This piece sits between a clamp screw and a mains cord in a pendant light. The cord must slide freely when the screw is slack, hold 60 N when it is tight, and keep its insulation.

Datum: the metal grip's shoulder, with plus toward the mouth where the cord leaves.

- Bore 7.6 mm, from -7 to +12.5 mm. The end face at -7 is 8.8 mm across; parts beyond it must pass a 10.2 mm hole.
- At +9 mm an M4 × 4 flat-ended nylon screw enters from one side, through an outer wall 6 mm from the axis. It gives 188 N.
- Opposite it is a 3.3 mm pit, 0.4 mm deep at its edge.
- Cord: two twisted 2.9 mm braided strands, 5.8 mm across, with a 1.8 mm strand in the groove. It is threaded from either end.

The pull is toward the mouth. The piece mustn't slide or turn. Lamps of 40 W are nearby. Quantity: 60,000 a year.

The piece must flex and insulate, so it is moulded in PA6. Two mould halves form the slits; two core pins meet at the throat.

A 9.5 mm flange bears on the grip's end and takes the pull. A 0.4 mm barb snaps into the pit and stops it sliding back or turning.

Slits free a jaw on the screw's side. It is moulded 1.3 mm inward at the throat, leaving 4.7 mm, so it already touches the cord. The 1.6 mm slits let the cord take the force before they shut. The screw bears on a flat 3 mm pad, 188 / 7.07 mm² = 26.6 MPa. With friction of 0.2 on two sides the cord holds 2 × 0.2 × 188 = 75 N.

A bell at the flange and a funnel standing 2 mm out of the mouth guide the cord in. Nylon relaxes with heat and time, so grip and insulation need testing on real cord.

CAD program (CadQuery, mm):

```python
"""Liner. Its flange takes the cord's pull, and its barb snaps into the grip's pit, so that it neither slides nor turns.
The jaw is moulded as it first grips the cord; a slack cord springs it aside from either end. Its tip flares back to the
full round, as half of the funnel, and covers the room behind it. Overtightened, its edges land on the fixed half."""

from math import hypot, radians, sqrt, tan
import cadquery as cq

EDGE = 0.3
GRIP_H = 12.5
GRUB_Z = 9
GRIP_STEM = 7
LINER_D, LINER_BORE, LINER_DRAFT = 7.5, 6, 0.5  # the bore is narrowest at the grip's end, its throat
LINER_OUT, LINER_LAND = 2, 0.5  # the liner ends in a clear funnel, outside the grip
LINER_FLANGE_D, LINER_FLANGE_T = 9.5, 1
JAW_ROOT, HINGE_Y, HINGE_END, CRADLE_Z, SLIT_R = -6, -2, 0, 3, 2  # a hinge strip widens into a half-round cradle
JAW_IN = 1.3  # at the throat, as moulded: it squeezes the cord by 0.5 lying flat and 1.1 on edge
JAW_SLIT = 1.6  # the jaw's further travel: the cord takes the screw's force before the slits shut
PAD_Y, PAD_D = -2.8, 3  # the screw's flat seat on the jaw's back
BARB_W, BARB_L, BARB_H = 2, 2.4, 0.4


def liner_radius(z):
    return LINER_BORE / 2 + (GRIP_H - z) * tan(radians(LINER_DRAFT))


def jaw_in(z):
    return JAW_IN * (z - JAW_ROOT) / (GRIP_H - JAW_ROOT)


def pinched(*sections):
    """A rod through sections (z, radius, pinch): round, but its half toward the grub screw stands in by the pinch."""
    wires = []
    for z, radius, pinch in sections:
        left, right = [(side * sqrt(radius ** 2 - pinch ** 2 / 4), pinch / 2) for side in (-1, 1)]
        wires.append(
            cq.Workplane("XY", origin=(0, 0, z))
            .moveTo(*right)
            .threePointArc((0, radius), left)
            .threePointArc((0, pinch - radius), right)
            .close()
            .val()
        )
    return cq.Workplane(obj=cq.Solid.makeLoft(wires, True))


def liner_passage():
    """The cord's way through the liner: a bell and a long ramp lead to the throat from the flange, a funnel from the mouth."""
    low = -GRIP_STEM - LINER_FLANGE_T
    bore = liner_radius(-GRIP_STEM)
    bell = LINER_FLANGE_T * (1 - sqrt(0.5))
    return (
        cq.Workplane("XZ")
        .moveTo(bore + LINER_FLANGE_T, low)
        .threePointArc((bore + bell, low + bell), (bore, -GRIP_STEM))
        .lineTo(liner_radius(JAW_ROOT), JAW_ROOT)
        .lineTo(0, JAW_ROOT)
        .lineTo(0, low)
        .close()
        .revolve(360, (0, 0, 0), (0, 1, 0))
        .union(pinched((JAW_ROOT, liner_radius(JAW_ROOT), 0), (GRIP_H, LINER_BORE / 2, JAW_IN),
                       (GRIP_H + LINER_OUT, LINER_D / 2 - LINER_LAND, 0)))
    )


def beside(path, offset):
    """The corners of a line that runs to the left of the path, at this distance."""
    normals = []
    for (y0, z0), (y1, z1) in zip(path, path[1:]):
        length = hypot(y1 - y0, z1 - z0)
        normals.append(((z0 - z1) / length, (y1 - y0) / length))
    points = []
    for (y, z), (ay, az), (by, bz) in zip(path, normals[:1] + normals, normals + normals[-1:]):
        scale = offset / (1 + ay * by + az * bz)
        points.append((y + scale * (ay + by), z + scale * (az + bz)))
    return points


radius, mouth = LINER_D / 2, GRIP_H + LINER_OUT

# The slit, with rounded bends
path = [(HINGE_Y + jaw_in(z), z) for z in (JAW_ROOT, HINGE_END)]
path += [(jaw_in(z) / 2, z) for z in (CRADLE_Z, mouth + JAW_SLIT)]
left, right = beside(path, JAW_SLIT / 2), beside(path, -JAW_SLIT / 2)
slit = (
    cq.Workplane("YZ", origin=(-radius, 0, 0))
    .polyline(left + right[::-1])
    .close()
    .extrude(2 * radius)
)
for (y, z), bend in (
    (left[1], SLIT_R + JAW_SLIT / 2),
    (right[1], SLIT_R - JAW_SLIT / 2),
    (left[2], SLIT_R - JAW_SLIT / 2),
    (right[2], SLIT_R + JAW_SLIT / 2),
):
    slit = slit.edges(cq.selectors.NearestToPointSelector((0, y, z))).fillet(bend)

flange = (
    cq.Workplane("XY", origin=(0, 0, -GRIP_STEM - LINER_FLANGE_T))
    .circle(LINER_FLANGE_D / 2)
    .extrude(LINER_FLANGE_T)
)
pad = cq.Workplane("XZ", origin=(0, 0, GRUB_Z)).circle(PAD_D / 2).extrude(-PAD_Y)
barb = (
    cq.Workplane("YZ", origin=(-BARB_W / 2, LINER_D / 2, GRUB_Z - BARB_L / 2))
    .polyline([(-EDGE, 0), (BARB_H, 0), (BARB_H, BARB_L / 3), (-EDGE, BARB_L)])
    .close()
    .extrude(BARB_W)
)

liner = (
    pinched((-GRIP_STEM, radius, 0), (JAW_ROOT, radius, 0), (GRIP_H, radius, JAW_IN),
            (GRIP_H + LINER_OUT / 2, radius, 0), (mouth, radius, 0))
    .union(flange)
    .union(pad)
    .cut(liner_passage())
    .cut(slit)
    .union(barb)
)

result = liner
```
